The cradle of a tilting rotary table runs in a drive housing at one end and in this support at the other. Depths are from the support's inner face, heights from the trunnion's axis.
- Bearing: 68 mm outside, depth 22 to 37, loaded by 10,800 × 162 / 343.5 = 5.1 kN. Its outer ring needs 1 mm of travel each way, as the housing locates the cradle.
- Seal: 60 mm outside, 8 wide, flush with the inner face.
- Cover: 94 mm across, seated at depth 44, 6 mm spigot, four M5 screws on 81 mm.
- Packer: 180 × 44 mm, 177 below. M10 screws at 68 each side, depths 10 and 34; 10 mm dowels at 80 each side, depth 22, reamed once aligned.
- A motor plate swings 1 mm in front of the inner face. Its hood's corner comes to 50 mm beside the axis, 102 below.
- Coolant and chips.
- 300 a year.

This is a bearing block on a tall column, squeezed by a motor that swings past it. I cast it in GJL-300 in sand, with 1.2 degrees of draft toward the cover, then stress relieve and mill it.

The column is 98 mm wide, so it stays just inside the path of the hood's corner at 50 mm. Only below that path does it spread to 180 mm, for the screws and dowels. The inner face is flat, because the motor plate passes 1 mm away.

The bearing's bore is 68 mm and 23 mm deep from the cover side. It ends 1 mm behind the bearing, which gives the outer ring its travel. At least 14 mm of iron surrounds it. A 60 mm bore runs on to the inner face for the seal.

The feet are milled to 20 mm thick, with flat seats for the screw heads and a 6.5 mm radius at the column. Their 10 mm dowel holes are reamed together with the base after alignment.

The model, in build123d:

```python
"""Support, drawn upside down: Z is the trunnion's axis, from the inner face toward the cover, and +Y points down to the sole."""

from math import cos, radians, sin
from build123d import *

CENTRE = 200
G18, G14 = 9.73, 13.16  # ISO 228 G1/8 and G1/4
PITCH = {5: 0.8, 6: 1, 8: 1.25, 10: 1.5, G18: 0.907, G14: 1.337}
CORE = {5: 4.2, 6: 5, 8: 6.8, 10: 8.5, G18: 8.8, G14: 11.8}
TAP_DEPTH = {5: 10, 6: 14, 8: 19, 10: 21, G18: 9, G14: 13}
CLEAR = {5: 5.5, 6: 6.6, 8: 9, 10: 11}
BASE_T = 19
DOWEL_D = 10
FAR_SEAL = (45, 60, 8)
FAR_BEARING = (40, 68, 15)
FAR_BEARING_Z = 22
FAR_FLOAT = 1
SUPPORT_Y = 442
SUPPORT_T = 44
SUPPORT_HALF = 49
FOOT_HALF = 90
FOOT_ROOT = 53
FOOT_H = 20
PACKER_T = 4  # ground to the gap that is left under the support as it hangs on the trunnion
SUPPORT_SCREWS = [(x, SUPPORT_Y + SUPPORT_T / 2 + y) for x in (-68, 68) for y in (-12, 12)]
SUPPORT_DOWELS = [(x, SUPPORT_Y + SUPPORT_T / 2) for x in (-80, 80)]  # reamed through support and base once aligned; only the support's holes are drawn here
SOLE = CENTRE - BASE_T - PACKER_T


def polar(r, angle):
    return r * cos(radians(angle)), r * sin(radians(angle))


def circle_of(d, count, start=0):
    return [polar(d / 2, start + 360 * i / count) for i in range(count)]


SUPPORT_CAP_SCREWS = circle_of(81, 4, 45)
UP, DOWN = [(Align.CENTER, Align.CENTER, end) for end in (Align.MIN, Align.MAX)]


def panel(us, vs, radius=0, rim=0, holes=(), hole_d=CLEAR[6]):
    """A rectangle between two pairs of limits; with a rim, a frame."""
    w, h = us[1] - us[0], vs[1] - vs[0]
    with BuildSketch() as flat:
        with Locations((sum(us) / 2, sum(vs) / 2)):
            RectangleRounded(w, h, radius) if radius else Rectangle(w, h)
            if rim:
                RectangleRounded(w - 2 * rim, h - 2 * rim, 5, mode=Mode.SUBTRACT)
        if holes:
            with Locations(*holes):
                Circle(hole_d / 2, mode=Mode.SUBTRACT)
    return flat.face()


def at(points, z=0, frame=Pos()):
    return [frame * Pos(x, y, z) for x, y in points]


def drill(places, d, depth):
    with Locations(*places):
        Cylinder(d / 2, depth, align=DOWN, mode=Mode.SUBTRACT)


def core_depth(d, depth):
    return depth + 3 * PITCH[d]


def tap(places, d, depth=None):
    drill(places, d, depth or TAP_DEPTH[d])
    drill(places, CORE[d], core_depth(d, depth or TAP_DEPTH[d]))


def support_body(stock=0):
    """Drafted toward the cap, with stock on its sole and feet."""
    foot = SOLE - FOOT_H - 3
    side = [(FOOT_HALF, SOLE + 4), (FOOT_HALF, foot), (SUPPORT_HALF, foot), (SUPPORT_HALF, 0)]
    with BuildPart() as body:
        with BuildSketch(Plane.XY.offset(-stock)) as flat:
            Polygon(*[(-x, y) for x, y in side], *side[::-1], align=None)
            fillet(flat.vertices().filter_by(lambda v: v.Y > 1 and abs(v.X) < FOOT_ROOT), 8)
            Circle(SUPPORT_HALF)
        extrude(amount=SUPPORT_T + 2 * stock, taper=1.2)
    return body.part


def foot_seats():
    return [panel(sorted((s * FOOT_ROOT, s * (FOOT_HALF + 12))), (SOLE - FOOT_H - 22, SOLE - FOOT_H), 6.5) for s in (-1, 1)]


def on_sole(points):
    return [Pos(x, SOLE, y - SUPPORT_Y) * Rot(X=-90) for x, y in points]


with BuildPart() as support:
    add(support_body())
    split(bisect_by=Plane.XZ.offset(-SOLE))
    extrude(foot_seats(), SUPPORT_T, mode=Mode.SUBTRACT)
    drill([Pos(Z=SUPPORT_T)], FAR_SEAL[1], SUPPORT_T)
    drill([Pos(Z=SUPPORT_T)], FAR_BEARING[1], SUPPORT_T - FAR_BEARING_Z + FAR_FLOAT)
    tap(at(SUPPORT_CAP_SCREWS, SUPPORT_T), 5)
    drill(on_sole(SUPPORT_SCREWS), CLEAR[10], FOOT_H)
    drill(on_sole(SUPPORT_DOWELS), DOWEL_D, FOOT_H)

result = support.part
```
